A radar antenna turns on top of a drone's nose and looks out all round. It needs a weather cover that it can see through.

Take the antenna's axis as z, with z = 0 at the rim of the round foot below.
- Foot: 120 mm outside at the rim. A spigot 114.2 wide rises 3 mm from it to centre the cover. The foot is ASA.
- Antenna: 92 x 22 mm in plan, turning at 900 rpm, with its top at z = 144.
- Transport height allows the cover to reach z = 165.

No metal may stand in the beam. Loads are small: wind at 12 m/s, a hose, and a careless hand. Sun and pesticide mist all season. 20,000 a year.

The beam passes through the whole side wall, so the wall should be the same all round and free of metal, glass fibre and ribs. Unfilled ASA gives that, stands the sun, and can be welded to the ASA foot without a screw.

I make it a plain moulded cup with an even 2.5 mm wall. At the base it is 119.4 mm wide outside, just inside the foot's rim, and 114.4 inside, which slides over the spigot with 0.1 mm of play all round.

It narrows to 112 mm at z = 164. That is 1.3° of draft, enough to leave the core. The antenna's corners sweep a radius of 47 mm and keep more than 6 mm from the wall at their top, with about 17 mm above them. The roof rises by 1 mm to its middle, so water runs off, and an 8 mm radius joins it to the side.

The part in OpenSCAD (millimetres):

```openscad
// Radome.

$fn = 192;

WALL = 2.5;  // moulded covers
RADAR_D = 120;
RADOME_H = 164;

r = RADAR_D / 2 - 0.3;
top = 56;
steps = 24;  // segments in each rounded corner

// Corners (r, z) of one skin, from the rim over the rounded shoulder to the apex.
function skin(r, top, h, corner) =
    let (
        a = atan2(h, top - r) - 90,
        b = atan2(1, -top) - 90,
        mid = (a + b) / 2,
        centre = [top, h] - corner / cos((b - a) / 2) * [cos(mid), sin(mid)]
    )
    concat(
        [[r, 0]],
        [for (i = [0:steps])
            let (t = a + (b - a) * i / steps)
            centre + corner * [cos(t), sin(t)]],
        [[0, h + 1]]
    );

function reversed(points) = [for (i = [len(points) - 1:-1:0]) points[i]];

rotate_extrude()
    polygon(concat(
        skin(r, top, RADOME_H, 8),
        reversed(skin(r - WALL, top - WALL, RADOME_H - WALL, 8 - WALL))
    ));
```
